This panel closes the back of a robot's base and carries the connections to the cabinet and the air supply; the yearly need is 200, for dry halls. Measured up from the robot's mounting plane and sideways from its centre line, the base offers a face 160 mm wide from 35 to 385 mm, an opening 132 mm wide from 49 to 368 mm, and M5 threads 73 mm to each side at 60, 160, 260 and 360 mm. The panel takes two upright connector housings 43 mm wide (flange 93 mm long, cut-out 62 × 35, M4 screws on 83 × 32; and flange 80, cut-out 49 × 35, screws on 70 × 32), four M12 fittings, an M4 earth screw, and a cover 112 mm high and 128 wide, with M4 screws on 101 × 90 mm, through which an 84 × 110 mm circuit board must come out while the panel stays on.

The panel is a flat plate of 350 × 160 mm, laser-cut from mild steel, tapped and painted. The threads are masked for painting, and so is a 10 mm spot round the earth screw's hole on the inside, where paint would keep the earth terminal off the metal. At 4 mm thick it holds nearly six turns of an M4 thread, so housings, board cover and earth screw need no loose nuts behind it.

The fittings are stacked by height so that nothing overlaps:
- the M12 row at 78 mm, 28 mm apart;
- both housings at 152 mm, 36 mm either side of the middle, which leaves 29 mm between them for fingers;
- the board's window at 256 mm, whose cover starts 1.5 mm above the longer housing's flange.

The window is 90 × 116 mm, 3 mm larger than the board all round. The earth screw sits at 112 mm, between the housings. The M12 holes are 12.5 mm, and the eight edge holes are plain clearance for M5.

The part in CadQuery (millimetres):

```python
"""Rear panel. x runs up it from the robot's mounting plane, y across from the centre line, z out to the rear from the base's face."""

import cadquery as cq

BASE_H = 385
BOX_HALF = 80
BOX_Z = 35
BOX_WALL = 14
REAR_T = 4
PLUG_Z = 152
PLUG_Y = 36
# each housing: y, screws, cut
POWER_HOUSING = (-PLUG_Y, (83, 32), (62, 35))  # size 10B bulkhead housing
SIGNAL_HOUSING = (PLUG_Y, (70, 32), (49, 35))  # size 6B, so that neither hood fits the other's place
SERVICE_Z = 78
SERVICE_PITCH = 28
UNION_D = 12
BOARD_Z = 256
BOARD_WINDOW = (90, 116)
BOARD_COVER_SCREWS = (101, 90)
EARTH_AT = (112, 0)
CLEAR = {3: 3.4, 4: 4.5, 5: 5.5, 6: 6.6, 8: 9}


def grid(length, width, x=0):
    return [(x + i * length / 2, j * width / 2) for i in (-1, 1) for j in (-1, 1)]


def rounded_plate(length, width, radius, x, y=0):
    return (
        cq.Workplane("XY")
        .box(length, width, REAR_T, centered=(True, True, False))
        .edges("|Z")
        .fillet(radius)
        .translate((x, y, 0))
    )


REAR_SCREWS = [(BOX_Z + 25 + 100 * k, way * (BOX_HALF - BOX_WALL / 2)) for way in (-1, 1) for k in range(4)]
HOUSINGS = (POWER_HOUSING, SIGNAL_HOUSING)
SERVICES = [(SERVICE_Z, (k - 1.5) * SERVICE_PITCH) for k in range(4)]
HOUSING_SCREWS = [(x, housing_y + y) for housing_y, screws, _ in HOUSINGS for x, y in grid(*screws, PLUG_Z)]

panel = rounded_plate(BASE_H - BOX_Z, 2 * BOX_HALF, 2, (BOX_Z + BASE_H) / 2)
for housing_y, _, cut in HOUSINGS:
    panel = panel.cut(rounded_plate(*cut, 2, PLUG_Z, housing_y))
panel = panel.cut(rounded_plate(*BOARD_WINDOW, 3, BOARD_Z))

result = (
    panel.faces(">Z")
    .workplane(origin=(0, 0, REAR_T))
    .pushPoints(REAR_SCREWS)
    .hole(CLEAR[5])
    .pushPoints(SERVICES)
    .hole(UNION_D + 0.5)
    .pushPoints(HOUSING_SCREWS + [EARTH_AT] + grid(*BOARD_COVER_SCREWS, BOARD_Z))
    .hole(4)
)
```
